- Holds one end of a cloth band that closes the slot of a machine's guideway.
- Sits between two upright cheeks whose inner faces are 306 mm apart; an M8 screw comes through each cheek on the bar's axis. The cheeks are 8 mm thick and the screws 20 mm long.
- The band is 196 mm wide and 1 mm thick, and ends in a hem for a 20 mm bar. The hem starts 44.5 mm from one cheek.
- The band weighs 0.39 kg over a free length of 1,670 mm and may sag 5 mm, which takes a pull of about 160 N.
- Indoors, no motion after setting.
- 600 a year.

A hem wants a round bar without edges, so 20 mm round 6061 is sawn to 306 mm and fills the gap between the cheeks.

Taking the 160 N as a point load at mid-span, the bar bends at most 160 × 306³ / (48 × 69,000 × 7,854) = 0.18 mm, so the band pulls evenly across its width.

Each end is drilled and tapped M8, 15 mm deep. The screw reaches 12 mm past the cheek, so it clamps before it bottoms, and 6 mm of metal remains round the thread. Tightening the two screws pulls the cheeks onto the end faces, which also stops the bar from turning under the band's pull. Nothing else needs machining, and the bar fits either way round.

The part in CadQuery (millimetres):

```python
"""Band bar, along z. z = 0 is the middle of the band's width, 142.5 mm from the nearer cheek."""

import math
import cadquery as cq

FRAME_T = 8
CHEEK_IN = -150.5
CHEEK_OUT = 171.5
BAR_D = 20
PITCH = {3: 0.5, 4: 0.7, 5: 0.8, 6: 1, 8: 1.25, 10: 1.5, 12: 1.75}
DRILL_POINT = 1 / math.tan(math.radians(59))
SCREW_M = 8
SCREW_LENGTH = 20


def tapped(m, length, grip, z, way):
    """The blind thread that a screw bites in, from z along way (1 or -1), ending in the drill's point."""
    depth = math.ceil(length - grip + 2 * PITCH[m])
    drill_r = round(m - PITCH[m] + 0.01, 1) / 2
    drill_depth = depth + 2 * PITCH[m]
    profile = [
        (0, 0),
        (m / 2, 0),
        (m / 2, depth),
        (drill_r, depth),
        (drill_r, drill_depth),
        (0, drill_depth + DRILL_POINT * drill_r),
    ]
    return (
        cq.Workplane("XZ")
        .polyline([(r, z + way * d) for r, d in profile])
        .close()
        .revolve(360, (0, 0), (0, 1))
    )


bottom = CHEEK_IN + FRAME_T
top = CHEEK_OUT - FRAME_T

bar = cq.Workplane("XY", origin=(0, 0, bottom)).circle(BAR_D / 2).extrude(top - bottom)
for z, way in ((bottom, 1), (top, -1)):
    bar = bar.cut(tapped(SCREW_M, SCREW_LENGTH, FRAME_T, z, way))

result = bar
```
